A spinning pickup at the foot of a hollow shaft lifts oil to the pump's bearings. Your piece feeds it a small, steady flow, and keeps the rest of the sump's oil from being churned.

All depths are below the underside of the bearing cap, which has an M28 x 1 thread, 6.8 mm long, on the shaft's axis. The pickup is up to 19 mm in diameter and ends at 29 mm. Its mouth is a lip of 4.7 mm bore, 1.5 mm thick, and opens to 8 mm above. The shaft can move sideways by 0.15 mm there. The sump's oil stands between 11 and 18 mm, and its floor is at 43 mm, in a well of 46 mm diameter.

Feed 2 to 15 mL a minute of oil of 100 mm²/s. Spent oil drips from the bearing into your piece and must get back to the sump. It is fitted from below, by hand tools. We need 300 a year.

A cup round the pickup keeps the sump's oil still, and a nozzle in its floor does the metering. It is turned from 6061 in one piece, so nozzle and thread share one axis.

The nozzle is 4 mm outside, which leaves 0.35 mm all round in the pickup's lip, more than twice the shaft's movement. It ends 26 mm below the cap, 1.5 mm past the lip, so oil wells over inside the pickup. Its bore is 2.4 mm and 10 mm long. With 8 to 15 mm of oil above the tip, it passes about 4 to 7 mL a minute.

The cup is 32 mm outside and 24 mm inside, 2.5 mm clear of the pickup. Four 6 mm windows sit 5 mm below the cap. Their lower edge is 3 mm above the highest oil, so spent oil runs out and sump oil stays out. A bar in one of them tightens the cup.

The part in CadQuery (millimetres):

```python
"""Feed cup. It hangs in the bearing cap, true to the shaft. Its wall keeps the sump's oil off the pickup, and its nozzle meters the feed.

z runs up from the cup's underside; the underside of the bearing cap is at z = 36."""

import cadquery as cq

EDGE = 0.5
CUP_D, CUP_BORE, CUP_H, CUP_FLOOR, CUP_THREAD, CUP_THREAD_L, CUP_RELIEF, CUP_WINDOW = 32, 24, 36, 4, 28, 6.5, (26.6, 1.5), 6
NOZZLE_D, NOZZLE_BORE, NOZZLE_L = 4, 2.4, 6  # the pickup's lip runs in the oil that wells over the nozzle

# (diameter, height) corners of the half section
corners = [
    (NOZZLE_BORE, 0),
    (CUP_D, 0),
    (CUP_D, CUP_H),
    (CUP_RELIEF[0], CUP_H),
    (CUP_RELIEF[0], CUP_H + CUP_RELIEF[1]),
    (CUP_THREAD, CUP_H + CUP_RELIEF[1]),
    (CUP_THREAD, CUP_H + CUP_THREAD_L),
    (CUP_BORE, CUP_H + CUP_THREAD_L),
    (CUP_BORE, CUP_FLOOR),
    (NOZZLE_D, CUP_FLOOR),
    (NOZZLE_D, CUP_FLOOR + NOZZLE_L),
    (NOZZLE_BORE, CUP_FLOOR + NOZZLE_L),
]

cup = (
    cq.Workplane("XZ")
    .polyline([(d / 2, z) for d, z in corners])
    .close()
    .revolve(360, (0, 0, 0), (0, 1, 0))
)
cup = cup.faces("<Z").edges(cq.selectors.RadiusNthSelector(-1)).chamfer(EDGE)
cup = cup.faces(">Z").edges(cq.selectors.RadiusNthSelector(-1)).chamfer(EDGE)

# spent oil leaves here, and a tommy bar tightens the cup
for plane in ("XZ", "YZ"):
    windows = (
        cq.Workplane(plane, origin=(0, 0, CUP_H - 5))
        .circle(CUP_WINDOW / 2)
        .extrude(CUP_D, both=True)
    )
    cup = cup.cut(windows)

result = cup
```
